Wires and air hoses have to pass through the middle of a hollow gear that turns a robot's forearm. Design the lining they run in. Measure from the gear's front face, rearward positive.

The gear's bore is 45 mm, from 0 to 56.5. In front of it the forearm has a 45 mm bore, 22.5 deep, which must be centred on the gear and slip on by hand. Behind the gear a rubber lip seal for a 45 mm shaft touches between 68 and 70 and keeps the gear oil in. A sponge disc begins at 78.5 and must not be touched.

Through it go a 13 mm bundle and two 6 mm hoses, which twist by up to 200° each way as the forearm turns at 350°/s. The lining turns with the gear and must not work loose. It goes in from the rear. We build 600 a year.

Three jobs share one outside diameter: centring the forearm, holding in the gear and running under a seal. They differ only by hundredths, so the pipe is turned from C45 tube and ground in three lengths.

- From -16.5 to 21.5 it is 44.97 mm. This end goes through the gear freely and stands 16.5 mm proud to centre the forearm.
- From 21.5 to 58.5 it is 45.04 mm, a press fit over the last 35 mm of the gear's bore. The press begins only when the pipe is half way in.
- From 58.5 to 76.5 it is 45.00 mm, ground for the lip. It never enters the gear, so pressing can't score it. But plain C45 tube is too soft here: the lip would wear a groove and leak. So this length is induction-hardened to at least 45 HRC before it is ground.

The rear end stops 2 mm short of the sponge.

The bore is 40 mm. That leaves a wall of 2.5, enough for a press fit backed by the gear, and gives the twisting bundle and hoses room to move. Both ends of the bore are chamfered by 0.5 mm, so that no sharp edge rubs them.

The seal is pushed on from the rear. There the pipe's outside chamfer of 0.5 mm leaves 44 mm, where the lip wants to start from about 41.5. Cut that far, the end would keep a rim of only 0.25 mm. So the seal goes on over a thin tapered fitting sleeve, which keeps the edge from cutting the lip and is then drawn off to the rear. Whoever renews the seal needs the sleeve too.

CAD program (build123d, mm):

```python
"""J4 cable pipe, along z, which points to the rear; the gear's front face lies at z = -181.5."""

import math
from typing import NamedTuple
from build123d import *

class Reducer(NamedTuple):
    """A cycloidal reducer: diameters, then levels from the case's seating face toward the output."""
    flange_d: float
    spigot_d: float
    carrier_d: float
    pilot_d: float
    input_d: float
    back: float
    flange: float
    front: float
    output: float
    input: tuple


class Gear(NamedTuple):
    """A spur gear; thinned: what comes off each tooth for backlash, in modules."""
    module: float
    teeth: int
    width: float
    bore: float = 0
    thinned: float = 0.05


class Turned(NamedTuple):
    """A turned piece along z: where it starts, its steps (d, end), its bore, and the diameters that are ground."""
    start: float
    steps: list
    bore: float = 0
    ground: tuple = ()


def polar(r, angle, centre=(0, 0)):
    return centre[0] + r * math.cos(math.radians(angle)), centre[1] + r * math.sin(math.radians(angle))


def rect(a0, a1, b0, b1, r=0):
    return [(a0, b0, r), (a1, b0, r), (a1, b1, r), (a0, b1, r)]


def inset(outline, by):
    """The outline moved inward, with its radii."""
    points = [Vector(corner[:2]) for corner in outline]
    sense = math.copysign(1, sum(a.cross(b).Z for a, b in zip(points, points[1:] + points[:1])))
    moved = []
    for k, corner in enumerate(outline):
        before, after = (points[k] - points[k - 1]).normalized(), (points[(k + 1) % len(points)] - points[k]).normalized()
        both = before + after
        point = points[k] + Vector(-both.Y, both.X) * (sense * by / (1 + before.dot(after)))
        radius = corner[2] if len(corner) > 2 else 0
        moved.append((point.X, point.Y, radius and max(radius - by * math.copysign(1, sense * before.cross(after).Z), 3)))
    return moved


def level(axis, at):
    return {"X": Plane.YZ.offset(at), "Y": Plane.XZ.offset(-at), "Z": Plane.XY.offset(at)}[axis]


def way(side):
    return Vector(*(float(side[1] == axis) for axis in "XYZ")) * (1 if side[0] == "+" else -1)


def seat(side, at, spot=(0, 0), turned=0):
    """The place of a piece whose own z looks to that side; turned runs from the spot's first axis to its second."""
    plane = level(side[1], at)
    along = plane.from_local_coords(polar(1, turned)) - plane.origin
    return Plane(plane.from_local_coords(spot), along, way(side)).location


PITCH = {3: 0.5, 4: 0.7, 5: 0.8, 6: 1, 8: 1.25, 10: 1.5, 12: 1.75, 16: 2, 42: 1.5}
KEY = {10: (3, 1.2), 14: (5, 2), 17: (5, 2), 22: (6, 2.5)}  # DIN 6885: width, height over the shaft
GLAND_WIDTH = {1.2: 2, 1.6: 2.7}
GASKET_GAP = 0.4
PRESS = 0.02
LEAD_IN = 0.5
TO_FLANGE = 100
J6_REDUCER = Reducer(80, 50, 58, 31.5, 18, -3, 33, 33, 35, (4, 22))
J1_WHEEL, J1_PINION = Gear(2, 80, 18, 70), Gear(2, 22, 22, 22)
GROUND_FLANKS = 0.01
J4_WHEEL, J4_SLOW_PINION = Gear(1.5, 100, 16, 45, GROUND_FLANKS), Gear(1.5, 19, 18, 0, GROUND_FLANKS)
J4_SLOW_WHEEL, J4_FAST_PINION = Gear(1, 74, 10, 17, GROUND_FLANKS), Gear(1, 18, 12, 0, GROUND_FLANKS)
J4_FAST_WHEEL, MOTOR_PINION = Gear(1, 66, 8, 14), Gear(1, 22, 10, 10)
J5_WHEEL = Gear(1, 40, 10, 10)  # the hypoid slides, and passes on 61%: 3.2 N m x 40/22 x 0.98 x 45 x 0.61 = 156 N m
SMALL_BEARING = (12, 28, 8)  # 6001
SLOW_BEARING, SLOW_BEARING_SUNK = (15, 35, 11), 9.5  # NJ 202, C0 10.2 kN against 3.6 kN at J4's peak; its depth in the lid
NEEDLE_BEARING, NEEDLE_SEAT = (26, 34, 16), 22  # NK 26/16, C0 26 kN, on an inner ring IR 22 x 26 x 16
J4_BEARING, J5_BEARING = (55, 138, 16), (35, 95, 15)  # crossed rollers; J4: C0 45 kN, or 2450 N m against 1240 at J3's peak
J1_SEAL = (60, 72, 7)
J4_FRONT_SEAL = (100, 112, 7)
J5_SEAL = (60, 72, 7)
WRIST_SEAL = (40, 47, 4)
PINION_HUBS = {J1_PINION: (36, 12, 6), MOTOR_PINION: (18, 5.5, 3)}  # d, length, set screw
BASE_TOP = 245
TUBE_SEAT, TUBE_BORE, TUBE_TOP = 229, 54, 368
PEG, PEG_SPIGOT = (50, 28), (28, 7)  # d and length of the stop peg, and of its spigot
STOP_PIN_D = 32
STOP_TIP = (26, 30)
STOP_TIP_LEVEL = BASE_TOP + 5
STOP_BOSS_HIGH = 378
CASE_RIM = -168
CASE_FLOOR = -125
J4_BEARING_SEAT = -122
J4_TEETH_LEVEL = -155
PIPE_BORE = 40
PIPE_ENDS = (-198, -105)
ROOT = -181.5
CHEEK_OUT = 98
LOOP_ROOF = -64
J5_BEARING_SEAT = 50
RING_GEAR_BACK = 87
CHEEK_SPIGOT = 93
CHEEK_COVER_FACE = CHEEK_OUT + GASKET_GAP + 3
CHEEK_COVER_D = 119
WRIST_SIDE, HUB_PILOT = 40, 30
HUB_SEAT = 45
J6_SEAT = -55
WRIST_ROOM = rect(-33, 33, -35, 31, 10)
WRIST_CABLE_HOLE = 36
TUBE_FLANGE = (58, 1.5)
FLANGE_D = 63
FLANGE_RECESS = 31.5
ADAPTER_D = 70
ADAPTER_T = 12
ADAPTER_NECK_D = 36
ADAPTER_NECK_END = -140
CYLINDER_TOP = -179
CYLINDER_END = -241
NOSE_SHOULDER = -259
NOSE_D = 44
NOSE_END = -328
NOSE_BORE = 20
SLEEVE_WALL = 1
NOSE_CORE = NOSE_D - 2 * SLEEVE_WALL - 0.3
DRAWBAR = (-244, -258, -285)
J4_BEARING_FACE = J4_BEARING_SEAT - J4_BEARING[2]


def sketch(outline):
    """The face inside an outline of lines and corner arcs."""
    points, turns = [Vector(corner[:2]) for corner in outline], []
    for k, corner in enumerate(outline):
        back, ahead = (points[k - 1] - points[k]).normalized(), (points[(k + 1) % len(points)] - points[k]).normalized()
        radius, half = corner[2] if len(corner) > 2 else 0, math.radians(back.get_angle(ahead)) / 2
        middle = points[k] + (back + ahead).normalized() * (radius / math.sin(half) - radius) if radius else None
        turns.append((points[k] + back * (radius / math.tan(half)), middle, points[k] + ahead * (radius / math.tan(half))))
    edges = []
    for (start, middle, end), following in zip(turns, turns[1:] + turns[:1]):
        if middle is not None:
            edges.append(Edge.make_three_point_arc(start, middle, end))
        if (following[0] - end).length > 1e-6:
            edges.append(Edge.make_line(end, following[0]))
    return Face(Wire(edges))


def prism(axis, outline, start, end, draft=0, mode=Mode.ADD):
    """Extrudes an outline between two levels; with draft it narrows toward the end."""
    face = level(axis, start) * sketch(outline)
    if draft:
        top = level(axis, end) * sketch(inset(outline, abs(end - start) * math.tan(math.radians(draft))))
        return loft([face, top], ruled=True, mode=mode)
    return extrude(face, end - start, dir=way("+" + axis), mode=mode)


def barrel(axis, profile, spot=(0, 0), mode=Mode.ADD):
    """Revolves a profile of (radius, level) about the axis through a spot."""
    place = seat("+" + axis, 0, spot)
    return revolve(place * (Plane.XZ * sketch(profile)), place.z_axis, mode=mode)


def pitch_of(cut):
    return cut.pitch or PITCH.get(cut.d, 0)


def drilled_depth(cut):
    """How deep a hole is drilled at its full diameter."""
    return cut.depth + {"tap": 2 * pitch_of(cut), "ream": 1.5}.get(cut.kind, 0)


def drill_size(cut):
    return {"tap": cut.d - pitch_of(cut), "ream": round(cut.d) - 0.2}.get(cut.kind, cut.d)


def hole_profile(cut):
    r, core, deep = cut.d / 2, drill_size(cut) / 2, drilled_depth(cut)
    if cut.kind == "groove":
        return rect(r, r + GLAND_WIDTH[deep], -deep, 0)
    if cut.kind == "seat":
        return [(0, 0), (r + LEAD_IN, 0), (r, -LEAD_IN), (r, -deep), (0, -deep)]
    twist_drilled = cut.kind == "cone" or cut.kind == "ream" and cut.d > 10
    point = core / math.tan(math.radians(59 if twist_drilled else 70)) if cut.kind in ("cone", "drill", "tap", "ream") and cut.d < 25 else 0
    step = [] if core == r else [(r, -deep)] if twist_drilled else [(r, -cut.depth), (core, -cut.depth)]
    return [(0, 0), (r, 0), *step, (core, -deep), (0, -deep - point)]


def machine(cuts, place=Location()):
    """Cuts pockets and holes into the piece that is being built; faces are drawn at their finished level."""
    tools = []
    for cut in cuts:
        if cut.kind == "pocket":
            tools.append(Solid.extrude(level(cut.side[1], cut.level) * sketch(cut.spots), -way(cut.side) * cut.depth))
        elif cut.kind != "face":
            hole = Solid.revolve(Plane.XZ * sketch(hole_profile(cut)), 360, Axis.Z)
            tools += [place * seat(cut.side, cut.level, spot) * hole for spot in cut.spots]
    add(tools, mode=Mode.SUBTRACT)


def teeth(gear):
    """The face of an involute spur gear, 20 degrees, with a tooth on +x; the blank trims its tips."""
    pitch, pressure = gear.module * gear.teeth / 2, math.radians(20)
    base, tip, root = pitch * math.cos(pressure), pitch + 1.05 * gear.module, pitch - 1.25 * gear.module

    def half(r):
        lean = math.acos(min(base / r, 1))
        return math.degrees((math.pi / 2 - gear.thinned) / gear.teeth + math.tan(pressure) - pressure - math.tan(lean) + lean)

    low, step, edges = max(base, root), 360 / gear.teeth, []
    for k in range(gear.teeth):
        rising, falling = ([polar(r, k * step + sense * half(r)) for r in (root, low, (low + tip) / 2, tip)] for sense in (-1, 1))
        edges += [Edge.make_line(*rising[:2])] if low > root else []
        edges += [Edge.make_three_point_arc(*rising[1:]), Edge.make_three_point_arc(rising[3], polar(tip, k * step), falling[3]),
                  Edge.make_three_point_arc(*falling[:0:-1])]
        edges += [Edge.make_line(falling[1], falling[0])] if low > root else []
        edges.append(Edge.make_three_point_arc(falling[0], polar(root, (k + 0.5) * step), polar(root, (k + 1) * step - half(root))))
    return Face(Wire(edges))


def keyway(d):
    """The outline of a hub's keyway, toward +x."""
    width, high = KEY[d]
    return rect(0, d / 2 + high + 0.2, -width / 2, width / 2)


def tip_d(gear):
    return gear.module * (gear.teeth + 2)


def blank(gear, pressed=0):
    return Turned(0, [(tip_d(gear), gear.width)], gear.bore - pressed, (gear.bore - pressed,))


def hubbed(gear):
    d, length, _ = PINION_HUBS[gear]
    return Turned(-length, [(d, 0), (tip_d(gear), gear.width)], gear.bore, (gear.bore,))


JOURNAL, WHEEL_SEAT, SLIP = SMALL_BEARING[0] + 0.01, J4_FAST_WHEEL.bore + 0.03, 0.03
SLOW_JOURNAL, SLOW_SEAT = SLOW_BEARING[0] + 0.01, J4_SLOW_WHEEL.bore + 0.03
NEEDLE_JOURNAL, CHEEK_PILOT = NEEDLE_SEAT + PRESS, J5_BEARING[1] - 0.02  # the cheek cover centres in the housing's seat for the crossed rollers
SLOW_TEETH = 13
FAST_TEETH = 1
FAST_WHEEL = 33
GEAR_ROOM = CASE_FLOOR - CASE_RIM
PIPE_STEPS = [(J4_WHEEL.bore - SLIP, -160), (J4_WHEEL.bore + 0.04, J4_BEARING_SEAT - 1), (J4_WHEEL.bore, PIPE_ENDS[1])]  # the last, under the lip, is induction-hardened to at least 45 HRC, then ground
TURNED = {
    "j1_tube": Turned(213, [(J1_SEAL[0] - SLIP, TUBE_SEAT), (94, TUBE_SEAT + 4), (J1_SEAL[0], TUBE_TOP)], TUBE_BORE, J1_SEAL[:1]),
    "stop_pin": Turned(STOP_TIP_LEVEL, [(STOP_TIP[0], STOP_TIP_LEVEL + STOP_TIP[1]), (STOP_PIN_D - 0.05, STOP_BOSS_HIGH)]),
    "stop_peg": Turned(-PEG_SPIGOT[1], [(PEG_SPIGOT[0] - SLIP, 0), PEG]),
    "j4_pipe": Turned(PIPE_ENDS[0], PIPE_STEPS, PIPE_BORE, tuple(d for d, _ in PIPE_STEPS)),
    "j5_tube": Turned(LOOP_ROOF + 2, [(WRIST_SEAL[0], -WRIST_SIDE - TUBE_FLANGE[1]), (TUBE_FLANGE[0], -WRIST_SIDE), (WRIST_SEAL[0] - SLIP, WRIST_ROOM[0][1])],
                      WRIST_CABLE_HOLE, WRIST_SEAL[:1]),
    "cheek_cover": Turned(RING_GEAR_BACK - NEEDLE_BEARING[2], [(NEEDLE_JOURNAL, RING_GEAR_BACK), (NEEDLE_BEARING[0] - 0.5, CHEEK_SPIGOT), (CHEEK_PILOT, CHEEK_OUT + GASKET_GAP),
                                                               (CHEEK_COVER_D, CHEEK_COVER_FACE)], ground=(NEEDLE_JOURNAL, CHEEK_PILOT)),
    "j1_wheel": blank(J1_WHEEL), "j1_pinion": hubbed(J1_PINION), "motor_pinion": hubbed(MOTOR_PINION),
    "j4_slow_wheel": blank(J4_SLOW_WHEEL), "j4_fast_wheel": blank(J4_FAST_WHEEL), "j5_wheel": blank(J5_WHEEL, PRESS),
    "j4_wheel": Turned(ROOT - J4_TEETH_LEVEL, [(J4_FRONT_SEAL[0], 0), (tip_d(J4_WHEEL), J4_WHEEL.width), (80, J4_BEARING_FACE - J4_TEETH_LEVEL), (J4_BEARING[0], 30)],
                       J4_WHEEL.bore, (J4_FRONT_SEAL[0], J4_BEARING[0], J4_WHEEL.bore)),
    "j4_slow_shaft": Turned(-SLOW_BEARING_SUNK, [(SLOW_JOURNAL, SLOW_BEARING[2] - SLOW_BEARING_SUNK), (SLOW_SEAT, SLOW_TEETH - 1), (23, SLOW_TEETH),
                                                 (tip_d(J4_SLOW_PINION), SLOW_TEETH + J4_SLOW_PINION.width), (20, GEAR_ROOM), (SLOW_JOURNAL, GEAR_ROOM + SLOW_BEARING[2])],
                            ground=(SLOW_JOURNAL, SLOW_SEAT)),
    "j4_fast_shaft": Turned(-8, [(JOURNAL, 0), (15, FAST_TEETH), (tip_d(J4_FAST_PINION), FAST_TEETH + J4_FAST_PINION.width), (15.4, FAST_WHEEL),
                                 (WHEEL_SEAT, GEAR_ROOM), (JOURNAL, GEAR_ROOM + 8)], ground=(JOURNAL, WHEEL_SEAT)),
    "j5_hub": Turned(HUB_SEAT - 3.5, [(HUB_PILOT - SLIP, HUB_SEAT), (J5_SEAL[0], J5_BEARING_SEAT), (J5_BEARING[0], J5_BEARING_SEAT + 7)], 20, (J5_SEAL[0], J5_BEARING[0])),
    "tool_flange": Turned(-TO_FLANGE, [(FLANGE_D, J6_SEAT - J6_REDUCER.output)], FLANGE_RECESS),
    "gripper_adapter": Turned(CYLINDER_TOP, [(66, ADAPTER_NECK_END), (ADAPTER_NECK_D, -TO_FLANGE - ADAPTER_T), (ADAPTER_D, -TO_FLANGE), (FLANGE_RECESS - SLIP, 5 - TO_FLANGE)]),
    "gripper_nose": Turned(NOSE_END, [(NOSE_CORE, NOSE_SHOULDER), (73, CYLINDER_END)], NOSE_BORE),
    "drawbar": Turned(DRAWBAR[2], [(NOSE_BORE - 0.2, DRAWBAR[0])]),
}


def edge_break(piece, k, beside):
    """The chamfer at the end of step k that looks toward the step beside it."""
    rise = (piece.steps[k][0] - (piece.steps[beside][0] if 0 <= beside < len(piece.steps) else 0)) / 2
    return LEAD_IN if rise > 0.9 else 0


def turned_profile(piece):
    """The outside of a turned piece as (radius, z), from its start to its end."""
    profile, start = [], piece.start
    for k, (d, end) in enumerate(piece.steps):
        first, last = edge_break(piece, k, k - 1), edge_break(piece, k, k + 1)
        profile += [(d / 2 - first, start)] * bool(first) + [(d / 2, start + first), (d / 2, end - last)] + [(d / 2 - last, end)] * bool(last)
        start = end
    return profile


def bore_profile(piece):
    r, start, end = piece.bore / 2, piece.start, piece.steps[-1][1]
    return [(r + LEAD_IN, end), (r, end - LEAD_IN), (r, start + LEAD_IN), (r + LEAD_IN, start)] if r else [(0, end), (0, start)]


name = "j4_pipe"
cuts = ()
gear = None
teeth_at = 0
keyed = False

with BuildPart() as part:
    barrel("Z", turned_profile(TURNED[name]) + bore_profile(TURNED[name]))
    if gear:
        gaps = Face(Wire.make_circle(tip_d(gear)), [teeth(gear).outer_wire()])
        extrude(Pos(0, 0, teeth_at) * gaps, gear.width, dir=(0, 0, 1), mode=Mode.SUBTRACT)
    if keyed:
        prism("Z", keyway(gear.bore), TURNED[name].start, gear.width, mode=Mode.SUBTRACT)
    if cuts:
        machine(cuts)

result = part.part
```
